- The fixed lower half of a clamp for a drone's removable spray boom. Two stand under each boom.
- Datum: the boom's axis, level.
- Boom: 16 mm tube, 0.8 mm wall, drawn out endways by hand.
- Shelf: a 3 mm plate, its top 10.5 mm below the axis, with 4.2 mm holes 12 mm to each side of the axis.
- Above: a loose cap with matching 4.3 mm holes, 10.5 mm high from the axis, pulled down by M4 wing nuts. The crew must not lose screws when they take the cap off.
- The two seats of a boom are 68 mm apart.
- Load: up to 310 N downward when the boom's end is knocked.
- Spray drips, mud, daily use. 800 a year.

Crews open this clamp in the field, so the seat itself should hold the studs. I tap both holes M4 right through: screws come up from under the shelf, lock in the seat, and stay standing when the cap is lifted off.

That calls for metal threads, and I mill the seat from 6061 and anodise it. It is 33 mm across and 12 mm along the boom, with a half-round bed of 16 mm. Each thread keeps 2 mm of metal towards the bed and 2.5 mm outside.

The top face stops 0.5 mm below the boom's axis, so the cap has a gap to close and grips the tube before the halves meet. Under the boom 2.5 mm of metal rests on the shelf. The 310 N passes straight down: 310 / (16 x 12) = 1.6 MPa. The four outer edges along the boom are chamfered 0.5 mm for bare hands. All the others, round the end faces and along the bed, are still drawn sharp and must be broken 0.3 mm before the seat is anodised.

The model, in CadQuery:

```python
"""Boom seat, drawn upside down: z is the boom's axis, from one end face, and y points down to the shelf."""

import cadquery as cq

CLAMP_GAP = 1
BOOM_D = 16
BOOM_CLAMP_W, BOOM_CLAMP_L, BOOM_CLAMP_H, BOOM_STUD_Y = 12, 33, 10.5, 12

BOOM_SEAT_HOLES = [(s * BOOM_STUD_Y, BOOM_CLAMP_W / 2) for s in (1, -1)]

bore = cq.Workplane("XY").circle(BOOM_D / 2).extrude(BOOM_CLAMP_W)
holes = (
    cq.Workplane("XZ", origin=(0, BOOM_CLAMP_H, 0))
    .pushPoints(BOOM_SEAT_HOLES)
    .circle(4 / 2)
    .extrude(BOOM_CLAMP_H + 1.5)
)

half = (
    cq.Workplane("XY", origin=(0, CLAMP_GAP / 2, 0))
    .box(BOOM_CLAMP_L, BOOM_CLAMP_H - CLAMP_GAP / 2, BOOM_CLAMP_W, centered=(True, False, False))
    .edges("|Z")
    .chamfer(0.5)
    .cut(bore)
    .cut(holes)
)

result = half
```
